A camera head's pan axis turns endlessly, and a small slip ring carries current across it. We need the holder for that ring, in the top of the fixed housing. Depths are below the housing's mouth.

The housing's bore is 50, with a recess 52 wide and 2 deep at the mouth; a flat cap closes over it. A 3 mm pin, 15.5 down, stands 4.2 into the bore.

The ring's body is 12.5 across and 18.5 long under a 24 mm flange, which has three M2 holes on an 18.5 circle. Its 5 mm nose, 7 long, must enter a rubber bush in the shaft, whose end is 34 down. The flange's seat therefore belongs at 13. From the nose a 3 mm cable runs down through the shaft to a clip and a socket below, where its two cores are soldered.

Two 1.2 mm wires come up from below to a keyed connector, 8 × 6.4 × 5, fixed by one M2 screw; the plug on the wires is 5.4 × 4 across. Soldered joints lie close by. The holder must lift out for service, and only the ring's slight drag turns it. We need 150 a year.

Soldered joints nearby call for an insulator, and the holder must be round, true and tapped for M2. Acetal rod does all that on a lathe, with a few holes from the mill.

It is a cup 18 mm high. Its 51.8 mm rim drops into the housing's recess and is trapped by the cap, so it needs no screws of its own. It lifts straight out with the ring, but only once the connector is unplugged and the ring's cable is unsoldered and unclipped below. The body is 49.8 mm, which leaves 0.1 all round.

The floor is 5 mm thick, enough thread for M2 screws in plastic, and its upper face lies 13 below the mouth as the ring requires. Above it, 13 mm of depth houses the flange, the connector and the bend of the wires. The wires rise through an 8 mm hole beside the ring, which also lets their plug through, 6.7 across its corners.

A notch 4.2 wide, open at the bottom, slides down over the 3 mm pin. It takes the ring's drag and fixes the cup's angle, so the wires are not twisted.

CAD program (build123d, mm):

```python
"""Slip ring cup. z = 0 is its underside, 18 below the housing's mouth; z points up."""

import math
from build123d import *

POINT = 140  # drill point
EDGE = 0.5
LOOSE = 0.2
HOUSING_BORE = 50
CUP_H, CUP_FLOOR, CUP_BORE, CUP_RIM, CUP_RIM_D, CUP_WAY, CUP_WAY_R = 18, 5, 45, 2, 52, 8, 17
CUP_NOTCH_R = 20
CUP_NOTCH_W = 4.2
CUP_NOTCH_H = 7
RING_PCD = 18.5
RING_HOLE = 12.7
LINK_LUG = (10.5, -2)
DOWN = Align.CENTER, Align.CENTER, Align.MAX


def at(origin, z=(0, 0, 1), x=None):
    """A place whose z points out of the face that it lies on."""
    return Location(Plane(origin, x_dir=x, z_dir=z))


def polar(radius, angle, z=0):
    return Vector(radius * math.cos(math.radians(angle)), radius * math.sin(math.radians(angle)), z)


def circle_of(pcd, count, z, start=0, way=1):
    return [at(polar(pcd / 2, start + 360 * k / count, z), (0, 0, way)) for k in range(count)]


def point_length(d):
    return d / 2 / math.tan(math.radians(POINT / 2))


def drill(places, d, depth, point=False):
    with Locations(*places):
        Cylinder(d / 2, depth, align=DOWN, mode=Mode.SUBTRACT)
        if point:
            with Locations((0, 0, -depth)):
                Cone(0, d / 2, point_length(d), align=DOWN, mode=Mode.SUBTRACT)


def broken(rows):
    """Rows of (diameter, z[, chamfer]) as points (radius, z); a chamfer on the first or last row is ignored."""
    points, out = [Vector(row[0] / 2, row[1]) for row in rows], []
    for k, row in enumerate(rows):
        if len(row) == 3 and 0 < k < len(rows) - 1:
            out += [points[k] + (points[j] - points[k]).normalized() * row[2] for j in (k - 1, k + 1)]
        else:
            out.append(points[k])
    return [(p.X, p.Y) for p in out]


def half_section(outside, inside=None):
    """The half section of a turned piece from its outside and its bore, each listed along z."""
    inside = inside or [(0, outside[0][1]), (0, outside[-1][1])]
    rows = outside + [row for row in inside[::-1] if row not in outside]
    with BuildSketch(Plane.XZ) as section:
        with BuildLine():
            Polyline(*broken([rows[-1], *rows, rows[0]])[1:-1], close=True)
        make_face()
    return section.sketch


def slot(start, end, width, plane=Plane.XY):
    """A round-ended slot between two centres."""
    middle = (Vector(start) + Vector(end)) / 2
    with BuildSketch(plane) as outline:
        SlotCenterPoint(middle, end, width)
    return outline.sketch.face()


CUP_OUTSIDE = [(HOUSING_BORE - LOOSE, 0, EDGE), (HOUSING_BORE - LOOSE, CUP_H - CUP_RIM), (CUP_RIM_D - LOOSE, CUP_H - CUP_RIM), (CUP_RIM_D - LOOSE, CUP_H)]
CUP_INSIDE = [(RING_HOLE, 0), (RING_HOLE, CUP_FLOOR), (CUP_BORE, CUP_FLOOR), (CUP_BORE, CUP_H, EDGE)]
CUP_LINK = at((0, CUP_WAY_R, CUP_FLOOR))
CUP_TAPS = circle_of(RING_PCD, 3, CUP_FLOOR, 30) + [CUP_LINK * Pos(LINK_LUG)]
CUP_WAYS = [at((-CUP_WAY_R, 0, CUP_FLOOR))]


def cup_notch():
    return slot((0, -CUP_NOTCH_R - CUP_NOTCH_W / 2), (0, -CUP_RIM_D / 2 - CUP_NOTCH_W), CUP_NOTCH_W)


with BuildPart() as cup:
    revolve(half_section(CUP_OUTSIDE, CUP_INSIDE), Axis.Z)
    drill(CUP_TAPS, 2, CUP_FLOOR)
    drill(CUP_WAYS, CUP_WAY, CUP_FLOOR)
    extrude(cup_notch(), amount=CUP_NOTCH_H, mode=Mode.SUBTRACT)

result = cup.part
```
